Behind a robot's elbow a 38 mm cable sleeve ends in a bought saddle clamp. Please design what carries that clamp.

It fixes to a vertical, flat aluminium cover with two M5 threads, 22 mm apart on a level line. Their midpoint is the datum. The saddle's foot, 63 × 22 mm, sits level, 18 mm above the datum. Its centre is 52 mm out from the cover and 11 mm to the left, seen from behind the cover. Its two M5 screws are 52 mm apart, on a line turned 35° from square to the cover, the outer screw further left. They come from above, and nothing can be held underneath.

Allow 50 N in any direction, reversing with every move, at the sleeve's centre, 23 mm above the saddle's foot. The cover ends 11 mm below the datum and, on the left, in an arc of 73 mm radius round a point 47 mm above and 14 mm right of the datum. One of its own screws, its head sunk 0.5 mm below the face, lies 26 mm left of the datum. A tube flange begins 20 mm above the datum, and a motor stands 43 mm to the right. Indoor air, some oil. 400 robots a year, one each.

A level seat on a vertical face calls for an angle: one laser-cut blank of 4 mm S235, bent once and powder coated.

The shelf is 96 mm long and 58 mm wide. Turned by 35°, the saddle's foot reaches 84 mm from the cover and is 54 mm wide across the shelf, so it is carried over practically its whole area. The two M5 threads are cut in the shelf itself, 4 / 0.8 = 5 turns each, since no nut can be held below.

The upright is 27 mm high and hangs down from the shelf. Its holes lie 18 mm under the shelf's top, clear of the 4 mm inner bend radius, and 9 mm from the lower edge, which ends 2 mm short of the cover's. Only the lower left corner stands 3 mm past the cover's round rim, where it touches nothing. The upright hides one sunk cover screw, so the bracket comes off before the cover.

With 50 N at √(52² + 23²) = 57 mm the bend sees 2.8 N m. Its section modulus is 58 × 4² / 6 = 155 mm³, so the stress is 18 MPa, low enough for a load that reverses all day.

CAD program (build123d, mm):

```python
"""Elbow bracket, drawn upside down: z = 0 is the shelf's top and +z points down; x = 0 is the cover's face and -x points away from it.

The origin lies 18 above the brief's datum and 9 to its left. SHELF_PLACE sets the part in the elbow, where z points up.
"""

import math
from typing import NamedTuple
from build123d import *

ELBOW_RISE = 150
X, Y, Z = Vector(1, 0, 0), Vector(0, 1, 0), Vector(0, 0, 1)
STOCK = 3  # each hole's cutter starts this far above the face
PITCH = {3: 0.5, 4: 0.7, 5: 0.8, 6: 1, 8: 1.25, 10: 1.5, 12: 1.75}
CLEAR = {3: 3.4, 4: 4.5, 5: 5.5, 6: 6.6, 8: 9, 10: 11}


class Holes(NamedTuple):
    """Like holes that start at the points `at` and run against `up`: drill (through), blind, sink (flat floor), ream or tap (blind, or through)."""
    at: list
    up: Vector
    d: float
    depth: float
    kind: str = "drill"

    @property
    def drill(self):
        return round(self.d - PITCH[self.d] + 0.04, 1) if "tap" in self.kind else self.d - 0.2 * ("ream" in self.kind)

    @property
    def drilled(self):
        return self.depth + {"tap": 2.5 * PITCH.get(self.d, 0), "ream": 1.5}.get(self.kind, 0)


class Clamp(NamedTuple):
    """Two-piece conduit clamp: a saddle and a strap, drawn together by two screws; y runs along the hose, `rise` above the foot."""
    hose: float
    rise: float
    pitch: float

    @property
    def screws(self):
        return [(-self.pitch / 2, 0), (self.pitch / 2, 0)]


def along(x, y=0, z=0):
    """A plane with its normal along +x."""
    return Plane((x, y, z), Y, X)


def polar(r, angle):
    return r * math.cos(math.radians(angle)), r * math.sin(math.radians(angle))


def points(on, spots):
    return [on.from_local_coords(spot) for spot in spots]


SLEEVE_D = 38
SLEEVE_CLAMP = Clamp(SLEEVE_D, 23, 52)
BARREL_X = (-219, -145)
MODULE = 1.5
GEAR_TEETH = 52
PINION_TEETH = 40
GEAR_CENTRES = MODULE * (GEAR_TEETH + PINION_TEETH) / 2
COVER_T = 15
COVER = along(BARREL_X[1], 0, ELBOW_RISE)
MOTOR_4 = along(BARREL_X[1] + COVER_T, GEAR_CENTRES, ELBOW_RISE)
SHELF, SHELF_T, SHELF_SCREWS = (96, 27, 58), 4, [(-25, -47), (-3, -47)]  # length, height, width; its screws on the gear cover
SHELF_PLACE = Pos(MOTOR_4.origin.X, -23, 121) * Rot(0, 180, 0)
ELBOW_SADDLE = Plane((-78, -25, SHELF_PLACE.position.Z), polar(1, -35), Z)  # middle of the saddle's foot; x runs along its two screws


def turned(outline, on=Plane.XY, mode=Mode.ADD):
    """Revolves (radius, z) points about the normal of `on`."""
    with BuildSketch(Plane(on.origin, on.x_dir, -on.y_dir)) as section:
        with BuildLine():
            Polyline(*outline, close=True)
        make_face()
    revolve(section.sketch, Axis(on.origin, on.z_dir), mode=mode)


def outline(corner_points, radius=0):
    """A polygon on the XY plane, its corners rounded by one radius or by one each."""
    area = sum(a[0] * b[1] - a[1] * b[0] for a, b in zip(corner_points, [*corner_points[1:], corner_points[0]]))
    with BuildSketch() as sketch:
        with BuildLine():
            Polyline(*corner_points[::1 if area > 0 else -1], close=True)
        make_face()
        for corner, r in zip(corner_points, radius if isinstance(radius, (list, tuple)) else [radius] * len(corner_points)):
            if r:
                fillet(sketch.vertices().sort_by_distance((*corner, 0))[0], r)
    return upward(sketch.sketch)


def upward(sketch):
    face = sketch.face()
    return face if face.normal_at().Z > 0 else -face


def drill(*patterns):
    """Threads are plain, at the major diameter; blind holes end in the drill's point."""
    for h in patterns:
        r, core = h.d / 2, h.drill / 2
        if h.kind in ("tap", "ream"):
            end = [(r, -h.depth), (core, -h.depth), (core, -h.drilled), (0, -h.drilled - 0.6 * core)]
        elif h.kind == "blind":
            end = [(r, -h.depth), (0, -h.depth - 0.6 * r)]
        else:
            end = [(r, -h.depth - 2 * (h.kind != "sink")), (0, -h.depth - 2 * (h.kind != "sink"))]
        with BuildPart() as tool:
            turned([(0, STOCK), (r, STOCK), *end])
        with Locations(*[Plane(p, z_dir=h.up) for p in h.at]):
            add(tool.part, mode=Mode.SUBTRACT)


def angle(length, height, width, t):
    """An L bent at a radius of one thickness: foot on z = 0 toward -x, upright against x = 0."""
    section = outline([(-length, 0), (0, 0), (0, height), (-t, height), (-t, t), (-length, t)], [0, 2 * t, 0, 0, t, 0])
    extrude(Plane.XZ * section, width / 2, both=True)


def on_shelf(spots):
    return [(SHELF_PLACE.inverse() * Pos(p)).position for p in spots]


SHELF_HOLES = Holes(on_shelf(points(COVER.offset(COVER_T), SHELF_SCREWS)), X, CLEAR[5], SHELF_T)
SHELF_THREADS = Holes(on_shelf(points(ELBOW_SADDLE, SLEEVE_CLAMP.screws)), -Z, 5, SHELF_T, "tap through")

with BuildPart() as bracket:
    angle(*SHELF, SHELF_T)
    drill(SHELF_HOLES, SHELF_THREADS)

result = bracket.part
```
